- Closes off the valve block on top of a swinging beam from dust and hands.
- Datum: swing axis along x, z up from it at rest.
- Valve plate: side flanges at y = ±61, leaning in 1.5° upward, M4 threads at x = −31 and 58, z = 62.
- Valves and tubes: up to z = 117, with tube loops to about z = 140 between x = −65 and 30.
- Beam: an open frame, its top at z = 34, with a cross plate from x = −82 to −64. Its hub, 100 mm wide, rises to z = 50 from x = −112 to −64 and carries the valve plate.
- Column head: a fixed cylinder about the swing axis, 48 mm in radius, from x = −58 to 58. The hood swings round it by up to 90° either way. Below the head, the column reaches 41 mm to either side.
- Conduit gland: 44 mm across, leaves toward +x at z = 80.
- Hoses pass down at the +y side only, between x = −122 and −94.
- Removed from above, with all lines connected.
- 400 pieces a year.

The hood turns with the beam while the column's head stands still, so the rim has two levels. At the front it comes down to z = 38, 4 mm above the beam's cross plate. From x = −54 back it steps up to z = 52, which clears the head's 48 mm radius by at least 4 mm at every swing angle, and the column below the head by 11 mm at 90°.

White ABS, moulded with 3 mm walls, gives the closed, rounded shape in one piece. It is 224 mm long, 130 wide and 108 high, which leaves room over the tube loops. The flanks lean 1.5° for the mould and match the plate's flanges.

The gland's slot, 46 mm wide, and the hose notch both open at the rim. The hood therefore lifts straight off its lines, and these openings need no side cores in the mould. The notch is cut in the +y flank only, where the hoses pass: a second one at the −y side would be a hole 28 mm wide and 15 high for dust and fingers. The hood is still open from below, though: fingers get in through gaps of 19 mm in front of the hub, 12 mm beside it and 15 to 20 mm at the valve plate's back corners. The valve plate must be widened there to within 2 mm of the hood's walls, with an opening at the +y side for the hoses only. The model doesn't include this wider plate yet. Four 6 mm holes take steel sleeves, so the M4 screws don't squeeze the plastic. These holes lie across the mould's draw, and are drilled in a jig after moulding.

CAD program (CadQuery, mm):

```python
"""Hood."""

import math
import cadquery as cq

HUB_TOP = 50
SHEET = 2
DRAFT = 1.5
LEAN = math.tan(math.radians(DRAFT))
LIMITER = (4.5, 6)
HOOD_RIM, HOOD_HALF, HOOD_WALL, HOOD_ROUND = 38, 65, 3, 20
HOOD_SIDE = [(-135, 11), (-130, 146), (86, 146), (91, 11)]  # runs on below the rim
HOOD_BACK_R, HOOD_FRONT_R = 86, 26
HOOD_STEP, HOOD_NOTCH, HOOD_GLAND_Z, HOOD_GLAND_SLOT = (-54, 52), (-122, -94, 53), 80, 46
HOOD_SCREW_X, HOOD_SCREW_Z = (-31, 58), 62
TRAY_HALF = HOOD_HALF - HOOD_WALL - (HUB_TOP + 2 * SHEET - HOOD_RIM) * LEAN - 2 * SHEET


def shell_body(wall=0):
    """A cover's outside, or the room inside its wall: the side outline between two drafted flanks, with rounded edges."""
    outline = cq.Workplane("XZ").polyline(HOOD_SIDE).close()
    if wall:
        outline = outline.offset2D(-wall, "intersection")
    body = outline.extrude(HOOD_HALF + 5, both=True)
    body = body.edges("|Y and >Z").edges("<X").fillet(HOOD_BACK_R - wall)
    body = body.edges("|Y and >Z").edges(">X").fillet(HOOD_FRONT_R - wall)

    low, high = 0, 160
    y_low = HOOD_HALF - wall - (low - HOOD_RIM) * LEAN
    y_high = HOOD_HALF - wall - (high - HOOD_RIM) * LEAN
    flanks = (
        cq.Workplane("YZ")
        .polyline([(-y_low, low), (y_low, low), (y_high, high), (-y_high, high)])
        .close()
        .extrude(200, both=True)
    )
    body = body.intersect(flanks)
    return body.faces("<Y or >Y").edges("not <Z").fillet(HOOD_ROUND - wall)


def notch(width, depth):
    """The outline of a drafted slot that is open at v = 0."""
    flare = width / 2 + (depth + 3) * 0.03
    return [(-flare, -3), (flare, -3), (width / 2, depth), (-width / 2, depth)]


below_rim = cq.Workplane("XY").box(400, 200, HOOD_RIM, centered=(True, True, False))
hood = shell_body().cut(below_rim).cut(shell_body(HOOD_WALL))

# The step that clears the column, the hose notch in the +y flank and the slot for the conduit's gland.
step, high = HOOD_STEP
column_step = (
    cq.Workplane("XZ")
    .polyline([(step - 4, HOOD_RIM - 3), (100, HOOD_RIM - 3), (100, high), (step + 2, high)])
    .close()
    .extrude(80, both=True)
    .edges("|Y and >Z")
    .edges("<X")
    .fillet(5)
)
hose_notch = (
    cq.Workplane("XZ", origin=(sum(HOOD_NOTCH[:2]) / 2, 80, HOOD_RIM))
    .polyline(notch(HOOD_NOTCH[1] - HOOD_NOTCH[0], HOOD_NOTCH[2] - HOOD_RIM))
    .close()
    .extrude(30)
    .edges("|Y and >Z")
    .fillet(7)
)
gland_slot = (
    cq.Workplane("YZ", origin=(70, 0, HOOD_RIM))
    .polyline(notch(HOOD_GLAND_SLOT, HOOD_GLAND_Z + HOOD_GLAND_SLOT / 2 - HOOD_RIM))
    .close()
    .extrude(30)
    .edges("|X and >Z")
    .fillet(22)
)
hood = hood.cut(column_step).cut(hose_notch).cut(gland_slot)

# Screw holes, square to the drafted flanks.
c, s = math.cos(math.radians(DRAFT)), math.sin(math.radians(DRAFT))
rise = HOOD_SCREW_Z - HUB_TOP - 2 * SHEET
screw_y = TRAY_HALF + 2 * SHEET * c - rise * s
screw_z = HUB_TOP + 2 * SHEET + 2 * SHEET * s + rise * c
holes = (
    cq.Workplane(cq.Plane(origin=(0, screw_y, screw_z), xDir=(1, 0, 0), normal=(0, -c, -s)))
    .pushPoints([(x, 0) for x in HOOD_SCREW_X])
    .circle(LIMITER[1] / 2)
    .extrude(HOOD_WALL + 2, both=True)
)
hood = hood.cut(holes).cut(holes.mirror("XZ"))

result = hood
```
